Job: seal the lid of an electronics box that rides on a floating sewer raft.

What it meets, from the box's centre:
- The lid has a recess 128 x 78 mm with 4 mm corners, 1.3 mm deep. The lid's edge outside it lands on the box.
- The box's opening is a cross: 120 x 54 mm and 104 x 70 mm laid over each other, its outer corners rounded to 6 mm. A post for a screw is left in each corner.
- Four M4 lid screws at (±58.5, ±33.5). Water can run down past them.

What it must do:
- Hold IP67 with only those four screws, up to 117 mm apart.
- Survive being opened for repair, and not hang into the opening, where boards and leads pass.
- Serve 40 boxes a year.

With screws 117 mm apart, a stiff gasket would bow the lid between them. Closed-cell foam needs little force, so I cut a one-piece frame from 2 mm sheet. The lid's edge stops it at 1.3 mm, a squeeze of 35% that doesn't depend on the fitter.

The outside is 127.8 x 77.8 mm, 0.1 inside the recess all round, so the foam cannot creep under the landing edge. The inside follows the box's opening exactly and leaves nothing hanging in the way.

That makes the band 3.9 mm wide along the sides, its narrowest place. At the corners it widens over the posts. There the 4.5 mm screw holes keep 5 mm of foam between themselves and the dry room, so water that follows a screw is stopped as well.

Laser cutting suits the number and needs no die. A torn gasket is simply replaced.

The model, in build123d:

```python
"""Box gasket."""

from build123d import *

CLEAR = {1.6: 1.8, 2: 2.2, 2.5: 2.7, 3: 3.4, 4: 4.5, 5: 5.5, 6: 6.6, 8: 8.4}
GASKET_T = 2
GASKET_RIM = 1


def four(x, y, cx=0, cy=0): return [(cx + a * x, cy + b * y) for a in (-1, 1) for b in (-1, 1)]


BOX_L = 130
BOX_W = 80
BOX_WALL = 5
BOX_R = 5
BOX_POST = 13
ROOM_R = 6
LID_SPOTS = four(BOX_L / 2 - BOX_POST / 2, BOX_W / 2 - BOX_POST / 2)


def box_room():
    """The box's inside, which leaves a post in each corner."""
    with BuildSketch() as room:
        Rectangle(BOX_L - 2 * BOX_WALL, BOX_W - 2 * BOX_POST)
        Rectangle(BOX_L - 2 * BOX_POST, BOX_W - 2 * BOX_WALL)
        fillet([v for v in room.vertices() if abs(v.X) > BOX_L / 2 - BOX_POST + 1 or abs(v.Y) > BOX_W / 2 - BOX_POST + 1], ROOM_R)
    return room.sketch


def box_seat(inset):
    """The lid's underside, so far within its edge."""
    with BuildSketch() as seat:
        RectangleRounded(BOX_L - 2 * inset, BOX_W - 2 * inset, BOX_R - inset)
    return seat.sketch


with BuildPart() as gasket:
    with BuildSketch():
        add(box_seat(GASKET_RIM + 0.1))
        add(box_room(), mode=Mode.SUBTRACT)
        with Locations(LID_SPOTS):
            Circle(CLEAR[4] / 2, mode=Mode.SUBTRACT)
    extrude(amount=GASKET_T)

result = gasket.part
```
